Closing a gripper's oval cylinder from below, this part stops the piston and bolts the gripper to a robot. Measured from the middle of its base, the upper housing's feet, 210 x 140 mm overall, rest at Z 50 with a gap of 140 mm between them; its sealing face is at Z 60, round a bore of 130 x 115 mm with 32 mm corners, whose mouth a lead-in widens by 1.1 mm all round, and has M8 threads at (±64, ±53). The piston's skirt, 125 x 110 mm with 29.5 mm corners, comes down until its 80 mm hub stops at Z 7 with 10.8 kN; the skirt itself ends 1 mm higher. Air at up to 6.5 bar arrives through 5 mm holes at (±56, -59.5), and the right-hand one must feed the room under the piston. The robot has M16 or M12 bolts at (±90, ±48), with 22 mm centring sleeves on one diagonal; two more there locate the upper housing. The robot may also feed the air from below without hoses, through M5 ports at (±53, -59.5), which are plugged when hoses are used. Switch leads pass down the middle of both long sides. 300 are needed a year.

A stepped block does the sealing and the mounting in one piece. It is milled from 7075 plate and hard anodised, which needs no pattern at this volume and gives strong threads.

The step is 139.6 mm long, 0.2 mm clear of each foot. The shoulders lie at 49.95 mm, so the sealed face at 60 mm closes before the feet touch. The joint seal's groove runs from 0.8 to 3.5 mm outside the bore's outline. The bore's lead-in uncovers its inner 0.3 mm, but air from inside presses the cord outwards, where the sealing face covers it.

The pocket is 127 x 112 mm, 1 mm clear of the skirt all round. Its floor is 7 mm thick and meets the walls in a 3 mm radius, because the piston's stop bends the floor there. A crescent slot at 45 to 48 mm joins the right-hand air hole to the pocket, and both holes run on to M5 ports in the base.

The M16 threads have a 14 mm core right through, so M12 bolts from above can pass. Grooves 12.5 mm wide carry the leads.

CAD program (build123d, mm):

```python
"""Spring housing."""

from collections import namedtuple
from math import radians, tan
from build123d import *

Tapped = namedtuple("Tapped", "d pitch core length depth")  # thread length, and depth of the core hole
LEAD_IN, SMALL_LEAD_IN, THREAD_LEAD_IN = 0.5, 0.3, 0.2
DRILL_POINT = 140
CLEAR = {3: 3.4, 5: 5.5, 8: 9, 12: 13.5, 16: 17.5}  # ISO 273, medium
COUNTERBORE = {3: 6, 5: 9, 8: 15, 12: 20, 16: 25}
BODY_L = 210
DEPTH = 140
STEP_L, STEP_H = 140, 10
MOUNT_X, MOUNT_Y = 90, 48
SLEEVE_D, SLEEVE_SEAT_DEPTH = 22, 4  # H7 seats for 22 mm centring sleeves, depth
BORE_L, BORE_W, BORE_R = 130, 115, 32
JOINT_SCREW_X, JOINT_SCREW_Y = 64, 53
PORT_X = 53
PASSAGE_D, PASSAGE_X, PASSAGE_Y = 5, 56, -59.5
AIR_SLOT_D, AIR_SLOT_H, AIR_SLOT_X, AIR_SLOT_Y = 36, 3, 40, -49.5  # crescent from a passage into its chamber
BASE_H = 50
STEP_GAP = 0.2  # at each end of the step
FOOT_GAP = 0.05  # under the feet, so that the sealed face closes first
JOINT_Z = BASE_H + STEP_H
LEAD_GROOVE_W, LEAD_GROOVE_DEPTH = 12.5, 7.8
FLOOR_T, FLOOR_ROOT_R, POT_INSET = 7, 3, 1.5
MOUNT_THREAD = Tapped(16, 2, 14, 32, BASE_H)  # an M12 screw passes its core
JOINT_GROOVE_IN = 0.8
JOINT_GROOVE_OUT = 3.5
JOINT_GROOVE_DEPTH = 1.5
PASSAGE_SEAT_D = 9
PASSAGE_SEAT_DEPTH = 1.15
AIR_SLOT_Z = 45
DIRECT_THREAD = Tapped(5, 0.8, 4.2, 7, 28)  # hose-free ports, whose cores overlap the passages' ends
PASSAGE_END_Z = 20
JOINT_SCREW_SEAT = 10


def corners(x, y):
    return [(x, y), (-x, y), (-x, -y), (x, -y)]


def pair(x, y):
    return [(x, y), (-x, y)]


MOUNTS = corners(MOUNT_X, MOUNT_Y)
SLEEVES = MOUNTS[::2]
JOINT_SCREWS = corners(JOINT_SCREW_X, JOINT_SCREW_Y)
PASSAGES = pair(PASSAGE_X, PASSAGE_Y)
DIRECT_PORTS = pair(PORT_X, PASSAGE_Y)


def hole(*steps, lead=0.0, point=False):
    """A stepped hole down from the origin: (diameter, depth) for each step, a lead-in at its mouth, a drill's point at its end."""
    mouth = steps[0][0] / 2
    outline, top = [(0, 0)] + [(mouth + lead, 0)] * bool(lead), lead
    for d, depth in steps:
        if depth > top:
            outline += [(d / 2, -top), (d / 2, -depth)]
            top = depth
    outline.append((0, -top - point * outline[-1][0] / tan(radians(DRILL_POINT / 2))))
    return Solid.revolve(Face(Wire.make_polygon([(r, 0, z) for r, z in outline])), 360, Axis.Z)


def tapped(thread, blind=True):
    return hole((thread.d, thread.length), (thread.core, thread.depth), lead=THREAD_LEAD_IN, point=blind)


def sleeve_seat():
    return hole((SLEEVE_D, SLEEVE_SEAT_DEPTH), lead=SMALL_LEAD_IN)


def sink(cutter, mouths, outward=(0, 0, 1)):
    """Takes the hole out of the piece at each mouth, in a face that looks outward."""
    with Locations(*[Plane(mouth, z_dir=outward) for mouth in mouths]):
        add(cutter, mode=Mode.SUBTRACT)


def level(points, z):
    return [(x, y, z) for x, y in points]


def oval_sizes(grow=0.0):
    """Length, width and corner radius of the cylinder's outline, grown all round."""
    return BORE_L + 2 * grow, BORE_W + 2 * grow, BORE_R + grow


def oval(z, grow=0.0, inner=None):
    with BuildSketch(Plane.XY.offset(z)) as outline:
        RectangleRounded(*oval_sizes(grow))
        if inner is not None:
            RectangleRounded(*oval_sizes(inner), mode=Mode.SUBTRACT)
    return outline.sketch


def edges_at(part, z):
    return part.edges().filter_by(Plane.XY).filter_by_position(Axis.Z, z - 0.001, z + 0.001)


STANDING = (Align.CENTER, Align.CENTER, Align.MIN)
DOWN = (0, 0, -1)

with BuildPart() as housing:
    # Stepped block, with a groove for the switch leads in each long face
    Box(STEP_L - 2 * STEP_GAP, DEPTH, JOINT_Z, align=STANDING)
    chamfer(edges_at(housing, JOINT_Z).filter_by(Axis.Y), SMALL_LEAD_IN)
    Box(BODY_L, DEPTH, BASE_H - FOOT_GAP, align=STANDING)
    with GridLocations(0, DEPTH - LEAD_GROOVE_DEPTH, 1, 2):
        Box(LEAD_GROOVE_W, LEAD_GROOVE_DEPTH, JOINT_Z, align=STANDING, mode=Mode.SUBTRACT)

    # Room for the piston's skirt with a radius round its floor, and the joint seal's groove round it
    extrude(oval(FLOOR_T, -POT_INSET), JOINT_Z, mode=Mode.SUBTRACT)
    fillet(edges_at(housing, FLOOR_T), FLOOR_ROOT_R)
    chamfer(housing.faces().sort_by(Axis.Z)[-1].inner_wires()[0].edges(), LEAD_IN)
    extrude(oval(JOINT_Z, JOINT_GROOVE_OUT, JOINT_GROOVE_IN), -JOINT_GROOVE_DEPTH, mode=Mode.SUBTRACT)

    # Air passages down to the hose-free ports; the right-hand one opens into the room under the piston
    sink(hole((PASSAGE_SEAT_D, PASSAGE_SEAT_DEPTH), (PASSAGE_D, JOINT_Z - PASSAGE_END_Z), point=True), level(PASSAGES, JOINT_Z))
    sink(tapped(DIRECT_THREAD), level(DIRECT_PORTS, 0), DOWN)
    with Locations((AIR_SLOT_X, AIR_SLOT_Y, AIR_SLOT_Z)):
        Cylinder(AIR_SLOT_D / 2, AIR_SLOT_H, align=STANDING, mode=Mode.SUBTRACT)

    # Mounting threads, sleeve seats on both faces, and the housing screws' holes
    sink(tapped(MOUNT_THREAD), level(MOUNTS, 0), DOWN)
    sink(sleeve_seat(), level(SLEEVES, 0), DOWN)
    sink(sleeve_seat(), level(SLEEVES, BASE_H - FOOT_GAP))
    sink(hole((COUNTERBORE[8], JOINT_SCREW_SEAT), (CLEAR[8], JOINT_Z), lead=LEAD_IN), level(JOINT_SCREWS, 0), DOWN)

result = housing.part
```
